Each time a desoldering pump is cocked, a pin on its piston pushes old solder out of the nozzle. Design that pin; 30,000 a year are needed. All distances are from the floor of its seat, with the piston at full push.

- Seat: a hole in acetal, 1.5875 mm across and 8 mm deep. The pin must stay in it for good.
- Passage, on the same axis: 3.5 mm wide up to 29.7 mm, then 2.6 mm up to 33.7 mm, then the 2.1 mm nozzle up to its mouth at 35.8 mm.
- At full push the pin must stand at least 1 mm out of the mouth.
- The piston then settles back 4.25 mm to its cocked place. There the pin must be out of the nozzle and leave at least 3.1 mm² open round it.
- A frozen plug can put 100 N on the tip. Hot solder and flux touch it.

Two limits box in the length. To show 1 mm beyond the mouth it needs 36.8 mm, and to leave the nozzle when cocked it can have at most 33.7 + 4.25 = 37.95 mm. At 37.5 mm it stands out by 1.7 mm and rests 0.45 mm behind the nozzle's step.

The thickness is 1.6 mm, a stock wire size. In the 2.6 mm passage that leaves 3.3 mm² open, where 1.7 mm would leave only 3.0.

Stainless 304 wire stands the heat and flux. With 29.5 mm free and its tip unguided, it buckles at π² × 193,000 × 0.32 / (4 × 29.5²), about 176 N, so a 100 N push doesn't buckle it.

Wire needs no turning: a header cuts it, points it and knurls the end that is pressed into the acetal. Plain wire would be only 0.0125 mm thicker than its seat, and as acetal creeps it could work loose. So the knurl is twelve rings, 1.7 mm across, from 1 to 7 mm above the seat's floor; they bite 0.056 mm a side into the acetal. Each ring slopes toward the floor, to press in, and is square toward the tip, where the acetal closes in behind it and holds the pin against a pull. Both ends have a 0.5 mm chamfer. That is more than the passage's steps of 0.45 and 0.25 mm a side, so the pin rides over them.

The model, in CadQuery:

```python
"""Cleaning pin. z = 0 is the tip."""

import cadquery as cq

PIN_D, PIN_L = 1.6, 37.5
PIN_CHAMFER = 0.5  # wider than the steps into duct and nozzle, so it leads the pin over them
KNURL_D, KNURL_ROOT_D, KNURL_L = 1.7, 1.5, 6  # rings that bite into the acetal
KNURL_AT = PIN_L - 7  # the last 8 mm of the pin sit in the acetal
RINGS = 12

# Half section, from the tip to the end in the seat
side = [(0, 0), (PIN_D / 2 - PIN_CHAMFER, 0), (PIN_D / 2, PIN_CHAMFER), (PIN_D / 2, KNURL_AT)]
for i in range(RINGS):
    z = KNURL_AT + i * KNURL_L / RINGS
    side += [(KNURL_D / 2, z), (KNURL_ROOT_D / 2, z + KNURL_L / RINGS)]  # square toward the tip, against a pull
side += [
    (PIN_D / 2, KNURL_AT + KNURL_L),
    (PIN_D / 2, PIN_L - PIN_CHAMFER),
    (PIN_D / 2 - PIN_CHAMFER, PIN_L),
    (0, PIN_L),
]

result = (
    cq.Workplane("XZ")
    .polyline(side)
    .close()
    .revolve(360, (0, 0, 0), (0, 1, 0))
)
```
